This sliding lid closes a 750 mm square opening, framed to 800 mm, in the drip tray of an overhead loader. It rides on six plastic runners in two side channels whose flanges are 830 mm apart; each runner takes two M6 screws 30 mm apart, with the runners at -350, 0 and 350 mm along the travel and the screws 400 mm either side of the middle. An air cylinder moves it 800 mm at 0.8 m/s, pulling on a 400 mm bracket at one end, and its end cushions absorb 2.2 J. Bracket, runners and rod already weigh 1.9 kg. Chips and coolant fall on the lid. Thirty-six are made a year.

The cushions set the weight. At 0.8 m/s, 2.2 J allows 2 x 2.2 / 0.8² = 6.9 kg in all, so 5 kg for the lid. In 2 mm steel it would weigh about 11 kg. In 2 mm aluminium it weighs 3.9 kg, and the total of 5.8 kg brings 1.9 J. Alloy 5052 folds well and can be welded to a bracket of aluminium.

Along the travel the lid is 830 mm long. Closed, it reaches 15 mm past the frame at each end; open, its edge stands 10 mm clear of the opening. Across, 822 mm leaves 4 mm to each channel flange.

The sheet would sag between the runners, so both ends are folded up 25 mm, and these lips span from side to side. Twelve 6.6 mm holes take the runners' screws. The blank is laser-cut, its edges are broken, and two folds finish the shape.

The model, in CadQuery:

```python
"""Hatch lid."""

import cadquery as cq

SHEET, BEND_R = 2, 2
EDGE_BREAK = 0.3  # on the cut edges that hands meet
CLEAR = {3: 3.2, 5: 5.5, 6: 6.6, 8: 9, 10: 11, 16: 18, 20: 22}
LID, LID_LIP = (830, 822), 25  # aluminium: 5.8 kg move, and bring 1.9 J to the cylinder's cushions
RUNNER_X = (-350, 0, 350)
RUNNER_PITCH = 30
RUNNER_HOLE_Y = 400


def pair(pitch):
    return (-pitch / 2, pitch / 2)


RUNNER_HOLES = [(x + u, y) for x in RUNNER_X for u in pair(RUNNER_PITCH) for y in pair(2 * RUNNER_HOLE_Y)]


def break_edges(piece, depth):
    """Chamfers the outline on both sides of a folded sheet that thick, but not round holes."""
    return (
        piece.faces("<Y or >Y or >Z")
        .edges()
        .filter(lambda edge: round(edge.Length(), 3) != depth)
        .chamfer(EDGE_BREAK)
    )


inside = (
    cq.Workplane("XY", origin=(0, 0, SHEET))
    .box(LID[0] - 2 * SHEET, LID[1], LID_LIP, centered=(True, True, False))
    .edges("|Y and <Z")
    .fillet(BEND_R)
)
lid = (
    cq.Workplane("XY")
    .box(LID[0], LID[1], LID_LIP, centered=(True, True, False))
    .edges("|Y and <Z")
    .fillet(BEND_R + SHEET)
    .cut(inside)
    .faces("<Z")
    .workplane(origin=(0, 0, 0))
    .pushPoints(RUNNER_HOLES)
    .hole(CLEAR[6])
)
lid = break_edges(lid, SHEET)

result = lid
```
